- Keeps the crossbar of an eight-channel pipette level. The crossbar drives eight pistons, and a tilt makes the end channels dose wrongly.
- Runs on one ground stainless shaft, 3.00 mm in diameter, 6.1 mm beside the piston row.
- The end pistons are 31.5 mm from the middle; each piston moves 12.57 µL per mm. The smallest dose is 20 µL.
- Sits in the PEI crossbar, 10.5 mm high, in a hole reamed to suit, at most 5 mm wide.
- Nothing may stand above the crossbar's top face. At the bottom of the stroke the next part is 20.9 mm below that face.
- Stroke up to 19.4 mm, by thumb one way and by a weak spring back, so friction must be low.
- Steam at 121 °C. One per pipette, 10,000 a year.

Tilt is play divided by length, so the bush is made as long as the stroke allows: 20 mm, which leaves 0.9 mm at the bottom. It hangs 9.5 mm below the crossbar.

With a bore of 3.03 mm on the 3.00 mm shaft, the end pistons can stray 0.03/20 × 31.5 = 0.047 mm from level, or 0.6 µL. Only a change of tilt between the two ends of the stroke reaches the dose, and that has to be checked by weighing. A bush of the crossbar's own height would nearly double the figure.

A bore this close and this long can't be moulded, so I turn the bush from brass and ream it in the same chucking. Nickel plating protects it from the steam. The outside, 4.52 mm, is pressed into the crossbar. That leaves a wall of about 0.75 mm.

CAD program (build123d, mm):

```python
"""Guide bush."""

from build123d import *

GUIDE_BUSH = (4.52, 20, 3.03)


def spin(outline, mode=Mode.ADD, zero=0):
    """Revolves a closed outline of (station, diameter) corners about z."""
    return revolve(Face(Wire.make_polygon([(d / 2, 0, s - zero) for s, d in outline])), Axis.Z, mode=mode)


def chamfered(d, length, c=0.2):
    return [(0, d - 2 * c), (c, d), (length - c, d), (length, d - 2 * c)]


def bushing(d, length, bore, c=0.2):
    with BuildPart() as bush:
        spin([(0, bore), *chamfered(d, length, c), (length, bore)])
    return bush.part


result = bushing(*GUIDE_BUSH)
```
